Two ball-spline nuts guide the shaft of a wafer lifter, and this part holds them in line inside the housing. Each nut is 18.99 mm across and 30 mm long, with a 3 mm wide key standing 1.2 mm proud at mid-length; a 5 mm spacer lies between them. Measured up from the floor it stands on, the surrounding bore is 28 mm up to 17 mm and 42 mm above that. The moving shaft's hub comes down to 67 mm. A housing hole at 58 mm, opposite the keys, admits an M3 screw whose tip reaches 16 mm from the axis. The nuts must sit without play under 3.9 N m of steady tilting moment, brief landing shocks and 3 N m of torque. Dry room air; 300 a year.

The nuts and spacer stack to 65 mm, so the sleeve is 65 mm long and stays 2 mm below the hub. Outside and 19 mm bore are turned in one chucking from 6061, which keeps them concentric.

A nose of 27.5 mm enters the lower bore. It is 17.5 mm long, half a millimetre more than that bore is deep, so the sleeve stands on the floor and never on its shoulder. Above it the body is 41.96 mm, a close fit over 47.5 mm of length.

The keyway is 3 mm wide and runs right through, because it is broached. Opposite it, an M4 thread at each nut takes a set screw that presses the nut against the bore and removes its play. The M3 thread at 58 mm is blind, 6.5 mm deep, and takes the screw that locks the sleeve: 3 N m at 21 mm radius is 143 N.

The part in build123d (millimetres):

```python
"""Guide sleeve."""

import math
from build123d import *

PITCH = {2: 0.4, 2.5: 0.45, 3: 0.5, 4: 0.7, 5: 0.8, 6: 1}
SLIP = 0.04  # play of a pilot in its bore
BODY_L = 121
SIDE_SCREW_Z = -76
CASE_BORE = 42
RING_Z = -BODY_L
RING_T = 16.5
RING_LIP = 3.5
NUT_D = 19
NUT_L = 30
NUT_GAP = 5
KEY_W = 3
KEY_OUT = 1.4
SLEEVE_Z, SLEEVE_L = RING_Z - RING_T + RING_LIP, 2 * NUT_L + NUT_GAP
SLEEVE_NOSE_D, SLEEVE_NOSE_L, SLEEVE_TAP = 27.5, 17.5, 6.5
NUT_SCREW_M = 4
NUT_SCREWS = [SLEEVE_L / 2 + side * 10 for side in (-1, 1)]
GUIDE_SLEEVE = [(NUT_D, 0, 0.5), (SLEEVE_NOSE_D, 0, 0.5), (SLEEVE_NOSE_D, SLEEVE_NOSE_L), (CASE_BORE - SLIP, SLEEVE_NOSE_L, 0.5),
                (CASE_BORE - SLIP, SLEEVE_L, 0.8), (NUT_D, SLEEVE_L, 0.5)]
UP = (Align.CENTER, Align.CENTER, Align.MIN)


def chamfered(profile):
    """The profile as (radius, z) points, with its chamfers cut."""
    corners = [Vector(p[0] / 2, p[1]) for p in profile]
    points = []
    for k, (corner, p) in enumerate(zip(corners, profile)):
        size = p[2] if len(p) > 2 else 0
        sides = (corners[k - 1], corners[(k + 1) % len(corners)])
        points += [corner + (side - corner).normalized() * size for side in sides] if size else [corner]
    points = [(round(p.X, 4), round(p.Y, 4)) for p in points]
    return [p for k, p in enumerate(points) if p != points[k - 1]]


def half_section(profile):
    with BuildSketch(Plane.XZ) as section:
        with BuildLine():
            Polyline(*chamfered(profile), close=True)
        make_face()
    return section.sketch


def turned(profile):
    with BuildPart() as piece:
        revolve(half_section(profile), Axis.Z)
    return piece.part


def point_of(d):
    """Length of a 118 degree drill's point."""
    return d / 2 / math.tan(math.radians(59))


def tapped(m, depth):
    """A blind thread down from z = 0; the drill goes three pitches further."""
    core, floor = m - PITCH[m], depth + 3 * PITCH[m]
    return turned([(0, 0), (m, 0), (m, -depth), (core, -depth), (core, -floor), (0, -floor - point_of(core))])


def radial(angle, radius, z):
    """A place on a cylinder, with z pointing outward."""
    return Rot(0, 0, angle) * Pos(radius, 0, z) * Rot(0, 90, 0)


with BuildPart() as sleeve:
    revolve(half_section(GUIDE_SLEEVE), Axis.Z)
    Box(NUT_D / 2 + KEY_OUT, KEY_W, SLEEVE_L, align=(Align.MIN, Align.CENTER, Align.MIN), mode=Mode.SUBTRACT)
    with Locations(radial(180, CASE_BORE / 2, SIDE_SCREW_Z - SLEEVE_Z)):
        add(tapped(3, SLEEVE_TAP), mode=Mode.SUBTRACT)
    with Locations(*[radial(180, 0, z) for z in NUT_SCREWS]):
        Cylinder(NUT_SCREW_M / 2, CASE_BORE, align=UP, mode=Mode.SUBTRACT)

result = sleeve.part
```
